Two hand screws on each hi-hat stand share one grip, so we need 40,000 a year. One locks the folding legs, the other fixes the cymbal clutch on its rod. Design the grip; the steel stud exists.

Measured from the face where the stud leaves the grip: 16 mm of M6 thread stick out. Inside, the 6 mm shank runs 17 mm deep and ends in a knurled head, 8 mm across and 5 mm long. The two must never turn or part.

Players tighten with 2 to 3 N m, bare-handed and often sweaty. On the clutch, the cymbal lies about 42 mm below the screw's axis, and the grip must swing clear of it. It's a visible part on a chromed stand.

A grip that must never come off its stud is best cast round it: zinc, die cast over the knurled head, then chromed with the thread masked.

The hub is 12 mm across and 26 mm long. That leaves 2 mm of zinc round the stud's head and 4 mm over its end. The knurl takes the torque and the head's shoulder the pull.

The wings span 48 mm. With the fingers about 40 mm apart, 3 N m needs 3 / 0.04 = 75 N from each, which a hand can give. The swing radius of 24 mm stays well clear of the cymbal.

The blades are 5.5 mm thick, and their edges slope 12° from the parting line, so they leave the die easily. The slope alone doesn't make them soft to hold: it meets the flat faces at 102°, just where the fingers press with 75 N, so these corners are rounded to 1 mm. The blades start 6.9 mm above the face at the hub and 10.5 mm at the tips, which keeps fingers off the clamped part.

The model, in FreeCAD:

```python
"""Wing."""

import math

import FreeCAD as App
import Part
from FreeCAD import Vector

WING_HUB, WING_L, WING_T = 12, 26, 5.5
WING_EDGE = [(4, 6.5), (24, 10.5), (24, 22), (4, WING_L - 0.5)]
STUD_D, STUD_L = 6, 16
STUD_ROOT, STUD_HEAD = 22, 8  # cast into the wing


def mirrored(half):
    """The corners of a right half, followed by those of the left half."""
    return [*half, *[(-x, y) for x, y in reversed(half)]]


def turned(profile):
    """A round body about z from (radius, z) corners."""
    points = [Vector(r, 0, z) for r, z in [*profile, profile[0]]]
    return Part.Face(Part.makePolygon(points)).revolve(Vector(0, 0, 0), Vector(0, 0, 1), 360)


def ring_edges(shape, z):
    """The full circles of a round body at height z."""
    return [e for e in shape.Edges if len(e.Vertexes) == 1 and abs(e.Vertexes[0].Z - z) < 1e-6]


def outward(start, end):
    """The normal of an outline edge, pointing out of the wing."""
    along = (end - start).normalize()
    return Vector(along.z, 0, -along.x)


def drafted_faces(corners, depth, radius, taper):
    """The walls and the end face of the wing from y = 0 to y = depth, with round tips."""
    inset = abs(depth) * math.tan(math.radians(taper))
    shift = Vector(0, depth, 0)
    tip = max(p.x for p in corners)
    faces, rim, slants = [], [], []

    for i, corner in enumerate(corners):
        n1 = outward(corners[i - 1], corner)
        n2 = outward(corner, corners[(i + 1) % len(corners)])
        miter = (n1 + n2) * (1 / (1 + n1.dot(n2)))
        if abs(abs(corner.x) - tip) < 1e-6:
            centre = corner - miter * radius
            small = radius - inset
            pair = [(centre + n * radius, centre + n * small + shift) for n in (n1, n2)]
            angle = math.degrees(n1.getAngle(n2))
            faces.append(Part.makeLine(*pair[0]).revolve(centre, Vector(0, -1, 0), angle))
            middle = centre + (n1 + n2).normalize() * small + shift
            rim.append(Part.Arc(pair[0][1], middle, pair[1][1]).toShape())
            slants.append(pair)
        else:
            slants.append([(corner, corner - miter * inset + shift)])

    for i in range(len(corners)):
        a, b = slants[i - 1][-1], slants[i][0]
        faces.append(Part.Face(Part.makePolygon([a[0], b[0], b[1], a[1], a[0]])))
        rim.append(Part.makeLine(a[1], b[1]))

    faces.append(Part.Face(Part.Wire(Part.sortEdges(rim)[0])))
    return faces


def wing_casting():
    corners = [Vector(x, 0, z) for x, z in mirrored(WING_EDGE)]
    faces = []
    for depth in (-WING_T / 2, WING_T / 2):
        faces += drafted_faces(corners, depth, 2, 12)
    blades = Part.makeSolid(Part.Shell(faces))
    pressed = [
        e for e in blades.Edges
        if all(abs(abs(v.Y) - WING_T / 2) < 1e-6 for v in e.Vertexes)
    ]
    blades = blades.makeFillet(1, pressed)  # where the fingers press

    hub = turned([(0, 0), (WING_HUB / 2, 0), (WING_HUB / 2, WING_L - 0.5), (0, WING_L)])
    hub = hub.makeFillet(1, ring_edges(hub, WING_L - 0.5))
    hub = hub.makeFillet(0.5, ring_edges(hub, 0))
    return blades.fuse(hub).removeSplitter()


STUD = [(0, -STUD_L), (STUD_D / 2 - 0.7, -STUD_L), (STUD_D / 2, 0.7 - STUD_L), (STUD_D / 2, STUD_ROOT - 5), (STUD_HEAD / 2, STUD_ROOT - 5), (STUD_HEAD / 2, STUD_ROOT), (0, STUD_ROOT)]


def make_wing_stud():
    return turned(STUD)


result = wing_casting().cut(make_wing_stud()).removeSplitter()
Part.show(result)
```
